- Outer ply of a drone's fin. Two of them enclose a 3 mm middle ply that holds a 3 mm carbon rod.
- Datum: the rod's line and the boom's axis below it; sizes run up the fin and forward or aft of the rod.
- The fin stands in a slot 6.2 wide between two cheeks, 66 long and reaching 31 up. Its foot must stay 12 above the axis.
- Inside the slot a boss round the rod, 14 long, also reaches 31 up.
- Yaw stability asks for at least 0.03 m² in each fin.
- Height limit: 340 above the axis.
- A side gust presses on each fin with 6.4 N.
- Two fins an aircraft, 80 skins a year.

The slot leaves 3.2 mm for two skins beside the middle ply, so each is 1.5 mm foam sheet and the finished fin is 6 mm. The same flat shape serves both faces and both fins, which makes laser cutting the obvious process. A PVC foam, though, gives off hydrogen chloride under a laser and must be cut with a knife.

The outline is 260 high, from 12 to 272 above the axis, 170 at its widest and 82 at the top. That gives 0.033 m². The top corners have a 10 mm radius.

Bending is worst at the top of the cheeks. The fin is about 156 wide there, but the cheeks hold only 66 of it, and the notch for the boss leaves 51.7 of that. The gust acts some 97 mm higher, so 6.4 × 97 = 620 N mm. Two skins, 3 mm apart, would carry that alone at 620 / 271 = 2.3 MPa, not far below the 3 MPa or so that foam of 150 kg/m³ stands, so the fin relies on its rod. The rod could take the whole moment at 620 / 2.65 = 234 MPa, which carbon stands with ease.

A notch 14.3 wide, up to 31.15, lets the skin pass on both sides of the boss. The boss then fills the fin's whole thickness there and can hold the rod directly.

The model, in FreeCAD:

```python
"""Fin skin. x runs forward, with the rod's line at x = -822; y runs up from the boom's axis."""

import FreeCAD as App
import Part
from FreeCAD import Vector

SEAT = 0.15  # on each side of what goes into a printed or laser-cut seat
FIN_ROOT = 12
FIN_SKIN_T = 1.5
FIN_OUTLINE = [(-758, FIN_ROOT), (-757, 62), (-792, 272), (-874, 272), (-927, 37), (-872, FIN_ROOT)]  # x, height over the boom's axis
FIN_ROD_Y = -822
FIN_BOSS_L = 14  # between the cheeks, round the rod
CHEEK_H = 31

thickness = FIN_SKIN_T

points = [Vector(x, y, 0) for x, y in FIN_OUTLINE]
outline = Part.Face(Part.makePolygon(points + points[:1]))
ply = outline.extrude(Vector(0, 0, thickness))

top = max(y for x, y in FIN_OUTLINE)
corners = [e for e in ply.Edges
           if e.BoundBox.ZLength > thickness / 2 and abs(e.CenterOfMass.y - top) < 0.01]
ply = ply.makeFillet(10, corners)

boss_l = FIN_BOSS_L + 2 * SEAT
boss_h = 2 * (CHEEK_H + SEAT)
boss = Part.makeBox(boss_l, boss_h, thickness + 2, Vector(FIN_ROD_Y - boss_l / 2, -boss_h / 2, -1))  # the socket's boss
ply = ply.cut(boss)

result = ply
Part.show(result)
```
